- Closes an open end of the steel tube that frames a public seat's backrest. The ends are beside the sitter's hips, where hands and clothes touch them.
- The tube is 38 mm outside with a 2 mm wall, cut square.
- A screw enters the tube 130 mm from the end; the bore is free up to there.
- No load beyond a knock or a pull from curious fingers.
- Indoors, wiped with disinfectant; white, like the frame.
- Two to a seat, 240 a year.

At 240 a year a plain round plug is turned from ABS bar in two chuckings, and needs no mould. The plastic is white throughout, so a scratch doesn't show.

The spigot is 33.8 mm in the tube's 34 mm bore. That leaves 0.1 mm all round for adhesive, but only on bare steel: the frame is powder coated before the plug goes in, and a usual coat of 0.06 to 0.1 mm would fill most or all of that gap. So both ends of the tube must be stopped with silicone plugs, at least 15 mm deep, while the frame is coated. The spigot is 14 mm long, well short of the screw, and its first millimetre tapers so that it finds the bore.

The head matches the tube's 38 mm, so its shoulder covers the cut wall and sits flush outside. It stands 13 mm out, with a 12 mm radius round its edge, which leaves no corner to catch a sleeve.

CAD program (FreeCAD, mm):

```python
"""Rim plug."""

import FreeCAD as App
import Part
from FreeCAD import Vector
from math import sqrt

RIM_D = 38
RIM_WALL = 2

# Half section in the XZ plane, with the outer top corner rounded
r = 12
start = Vector(RIM_D / 2, 0, 13 - r)
middle = Vector(RIM_D / 2 - r + r / sqrt(2), 0, 13 - r + r / sqrt(2))
end = Vector(RIM_D / 2 - r, 0, 13)

lower = Part.makePolygon([
    Vector(0, 0, 13),
    Vector(0, 0, -14),
    Vector(RIM_D / 2 - RIM_WALL - 0.5, 0, -14),
    Vector(RIM_D / 2 - RIM_WALL - 0.1, 0, -13),
    Vector(RIM_D / 2 - RIM_WALL - 0.1, 0, 0),
    Vector(RIM_D / 2, 0, 0),
    start,
])
corner = Part.Arc(start, middle, end).toShape()
top = Part.makeLine(end, Vector(0, 0, 13))

profile = Part.Face(Part.Wire(lower.Edges + [corner, top]))

result = profile.revolve(Vector(0, 0, 0), Vector(0, 0, 1), 360)
Part.show(result)
```
